House the power connection of a servo motor, on the flat top of its frame. IP67; 20,000 a year.

Origin: the frame's top, below the receptacle's centre, with x to the rear.

- Receptacle: 35 mm square flange, underside at height 22.3, on a gasket squeezed to 0.8 mm. Its 25.4 mm barrel and solder cups hang 10 mm below the flange. Four M3 screws at (±13.5, ±13.5) pass through flange and box into the frame.
- Inside, on the frame: a 13 mm grommet at x = 9; an earth screw at (0.5, 10.5) with its ring terminal; a set screw at x = −13, 0.9 mm proud. Four 1.5 mm leads need room for coiled slack.
- Below: a 2 mm rubber gasket, to be squeezed by about a fifth. The box must also be earthed by the bare frame.
- The frame ends at x = 21, and its top is 75 mm wide.

The receptacle sets the height: 22.3 less 0.8 for its gasket gives 21.5 mm. The footprint of 40.5 × 37.5 mm just surrounds its flange and ends 0.75 mm before the frame does. A 2.5 mm ledge runs along the front.

A380 die casting makes this thin box in one shot, with 1° of draft outside and 2.2° inside. Walls and roof are 3 mm. The screws run through solid corner columns of 4.8 mm radius, so they press the box's metal onto the frame and stay outside the sealed chamber. Their holes are cored from both ends and narrow to 3.6 mm in the middle. The roof's opening is 26.1 mm at its narrowest and clears the barrel.

Underneath, a cross-shaped seat 1.55 mm deep squeezes the 2 mm gasket by 22%. The four corners beside it stay proud, bear on the bare frame, stop the squeeze and carry the earth. Only the two faces and this seat are milled.

CAD program (FreeCAD, mm):

```python
"""Connector box."""

import math
import FreeCAD as App
import Part
from FreeCAD import Vector

SIDE = 130
POWER_TOP = 109
STOCK = 0.5  # machining stock on die castings
CLEARANCE = {2.5: 2.7, 3: 3.4, 4: 4.5, 5: 5.5, 6: 6.6}
GASKET_GAP = 1.55
POWER_SHELL = (35, 27, 28.6, 25.4, 26.5, 18.5)  # size 18, 1 1/8-18 UNEF
SHELL_FLANGE_T = 3.2
SHELL_GASKET_GAP = 0.8
POWER_SEAT = POWER_TOP - POWER_SHELL[5] - SHELL_FLANGE_T
BOX_L, BOX_W, BOX_WALL, BOX_COLUMN = 40.5, 37.5, 3, 4.8
BOX_DRAFT, BOX_CORE_DRAFT = 1, 2.2
BOX_FOOT = SIDE / 2
BOX_HEIGHT = POWER_SEAT - SHELL_GASKET_GAP - BOX_FOOT
LEDGE, LEDGE_HEIGHT = 2.5, 8.3


def square(pitch):
    h = pitch / 2
    return [(h, h), (-h, h), (-h, -h), (h, -h)]


def rounded_rectangle(length, width, r, x=0):
    """Corners (x, y, radius) of a rectangle centred on (x, 0), counterclockwise."""
    l, w = length / 2, width / 2
    return [(x + l, w, r), (x - l, w, r), (x - l, -w, r), (x + l, -w, r)]


def profile(outline, z, inset=0):
    """The wire at z of an outline with right-angled, rounded corners, drawn in by inset."""
    up = Vector(0, 0, 1)
    arcs = []
    for k, (x, y, r) in enumerate(outline):
        before, after = outline[k - 1], outline[(k + 1) % len(outline)]
        a = Vector(x - before[0], y - before[1], 0).normalize()
        b = Vector(after[0] - x, after[1] - y, 0).normalize()
        corner = Vector(x, y, z) + (up.cross(a) + up.cross(b)) * inset
        r -= inset * a.cross(b).z  # inner corners grow, outer ones shrink
        arcs.append((corner - a * r, corner + (b - a) * (r * (1 - math.sqrt(0.5))), corner + b * r))
    edges = []
    for k, arc in enumerate(arcs):
        edges.append(Part.LineSegment(arcs[k - 1][2], arc[0]).toShape())
        edges.append(Part.Arc(*arc).toShape())
    return Part.Wire(edges)


def drafted(outline, z, depth, angle, end_r=0):
    """The outline at z, drawn in by its draft over a depth; end_r rounds the far end."""
    inset = depth * math.tan(math.radians(angle))
    solid = Part.makeLoft([profile(outline, z), profile(outline, z + depth, inset)], True, True)
    if end_r:
        solid = solid.makeFillet(end_r, [e for e in solid.Edges if e.CenterOfMass.z > z + depth - 1e-3])
    return solid


def box_room():
    x, y = BOX_L / 2 - BOX_WALL, BOX_W / 2 - BOX_WALL
    c = POWER_SHELL[1] / 2 - BOX_COLUMN
    r = 1.8
    return [
        (x, c, r), (c, c, BOX_COLUMN), (c, y, r),
        (-c, y, r), (-c, c, BOX_COLUMN), (-x, c, r),
        (-x, -c, r), (-c, -c, BOX_COLUMN), (-c, -y, r),
        (c, -y, r), (c, -c, BOX_COLUMN), (x, -c, r),
    ]


def box_foot():
    return rounded_rectangle(BOX_L + LEDGE, BOX_W, 2, -LEDGE / 2)


def box_seat():
    """The gasket's cross-shaped seat; the four corners that it leaves stand on the bare frame, and earth the box."""
    w = POWER_SHELL[1]
    along = Part.makeBox(SIDE, w, GASKET_GAP, Vector(-SIDE / 2, -w / 2, 0))
    across = Part.makeBox(w, SIDE, GASKET_GAP, Vector(-w / 2, -SIDE / 2, 0))
    return along.fuse(across).removeSplitter()


def ledge():
    """The foot's part on the -x side, with its top edge sloped off."""
    x = -BOX_L / 2
    side = Part.makePolygon([
        Vector(px, -SIDE / 2, pz)
        for px, pz in [
            (x - 7.5, LEDGE_HEIGHT - 5),
            (x + 3, LEDGE_HEIGHT + 2),
            (0, LEDGE_HEIGHT + 2),
            (0, -2 * STOCK),
            (x - 7.5, -2 * STOCK),
            (x - 7.5, LEDGE_HEIGHT - 5),
        ]
    ])
    kept = Part.Face(side).extrude(Vector(0, SIDE, 0))
    return drafted(box_foot(), -STOCK, LEDGE_HEIGHT + STOCK, BOX_DRAFT).common(kept)


def connector_box_casting():
    hole, waist = POWER_SHELL[4] / 2, CLEARANCE[3] / 2 + 0.1
    casting = drafted(rounded_rectangle(BOX_L, BOX_W, 2), -STOCK, BOX_HEIGHT + 2 * STOCK, BOX_DRAFT)
    casting = casting.fuse(ledge()).removeSplitter()
    casting = casting.cut(drafted(box_room(), -STOCK, BOX_HEIGHT - BOX_WALL + STOCK, BOX_CORE_DRAFT, 0.8))
    casting = casting.cut(Part.makeCone(hole - 0.2, hole, BOX_WALL + STOCK, Vector(0, 0, BOX_HEIGHT - BOX_WALL)))
    half = BOX_HEIGHT / 2 + STOCK
    for x, y in square(POWER_SHELL[1]):  # screw holes, cored from both sides
        casting = casting.cut(Part.makeCone(waist, waist + 0.5, half, Vector(x, y, BOX_HEIGHT / 2)))
        casting = casting.cut(Part.makeCone(waist + 0.5, waist, half, Vector(x, y, -STOCK)))
    return casting


box = connector_box_casting()
box = box.common(Part.makeBox(SIDE, SIDE, BOX_HEIGHT, Vector(-SIDE / 2, -SIDE / 2, 0)))
box = box.cut(box_seat())

result = box.removeSplitter()
Part.show(result)
```
